This part carries the turning drum of a concrete mixer and tilts with it. Datum: the point where the tilt axis crosses the drum's upright axis.

1. Two trunnions lie on the tilt axis. Each has a 35 mm peg, and its shoulder bears on this part 318 mm from the datum.
2. A boss 35 mm in diameter stands on the drum's axis below. The upper face of its 40 mm collar lies 339.5 mm under the datum.
3. The drum has a radius of 263 mm and its bearing housing reaches 286 mm down. Screw heads stand 5.4 mm out of its wall, 120 mm under the datum. A gear ring of 294 mm radius runs from 23 to 48 mm above the datum.
4. A pinion 64 mm across lies on the tilt axis, 275 to 295 mm out on one side.
5. On the other side the stand begins 323 mm out.
6. Load: 1,770 N from drum and batch, at any tilt.
7. Outdoors, with wet cement. 20,000 a year.

One bent tube joins both trunnions to the boss without a welded corner. I use S355 tube, 45 × 2.5 mm, bent to a U on a centreline radius of 170 mm, 3.8 times its diameter. Its arms pass the drum's wall with 10 mm to spare, and the screw heads on it with about 4.5 mm.

At the tilt axis a round arm would reach in to 273 mm and strike the pinion and the gear ring. So both ends are pressed flat toward the outside. The flats are 5 mm thick and about 69 mm wide, and their inner faces lie at 313 mm. They also give the trunnions' shoulders a plane seat.

Each flat has a 35.1 mm hole for the peg, and the bottom of the U is pierced from top to underside, also at 35.1 mm, for the boss. These joints are welded, then the whole is powder coated.

The model, in CadQuery:

```python
"""Yoke. A U of tube; both ends are pressed flat toward the outside and take the trunnions."""

from math import pi
import cadquery as cq

PEG_D = 35
YOKE_D, YOKE_WALL, YOKE_OUT, YOKE_DROP, YOKE_BEND, YOKE_TOP, YOKE_FLAT = 45, 2.5, 318, 317, 170, 31, 78
YOKE_HOLE = PEG_D + 0.1
BOSS_HOLE = 35.1

arm, round_at = YOKE_OUT - YOKE_D / 2, YOKE_TOP - YOKE_FLAT - 1.2 * YOKE_D
width, flat_x = pi * (YOKE_D - YOKE_WALL) / 2 + YOKE_WALL, YOKE_OUT - YOKE_WALL


def transition(inset):
    thick, wide, d = 2 * YOKE_WALL - 2 * inset + 0.02 * bool(inset), width - 2 * inset, YOKE_D - 2 * inset
    return (
        cq.Workplane("XY", origin=(arm, 0, round_at))
        .slot2D(d + 0.01, d, 90)
        .workplane(offset=YOKE_TOP - YOKE_FLAT - round_at)
        .center(flat_x - arm, 0)
        .slot2D(wide, thick, 90)
        .loft(ruled=True)
    )


path = (
    cq.Workplane("XZ")
    .moveTo(arm, round_at)
    .lineTo(arm, YOKE_BEND - YOKE_DROP)
    .tangentArcPoint((arm - YOKE_BEND, -YOKE_DROP), relative=False)
    .lineTo(0, -YOKE_DROP)
)
tube = (
    cq.Workplane("XY", origin=(arm, 0, round_at))
    .circle(YOKE_D / 2)
    .circle(YOKE_D / 2 - YOKE_WALL)
    .sweep(path)
)
flat = (
    cq.Workplane("XY", origin=(flat_x, 0, YOKE_TOP - YOKE_FLAT))
    .slot2D(width, 2 * YOKE_WALL, 90)
    .extrude(YOKE_FLAT)
)
trunnion_hole = cq.Workplane("YZ").circle(YOKE_HOLE / 2).extrude(2 * YOKE_OUT, both=True)
boss_hole = cq.Workplane("XY").circle(BOSS_HOLE / 2).extrude(2 * YOKE_DROP, both=True)

yoke = (
    tube.union(transition(0))
    .cut(transition(YOKE_WALL))
    .union(flat)
    .mirror("YZ", union=True)
    .cut(trunnion_hole)
    .cut(boss_hole)
)

result = yoke
```
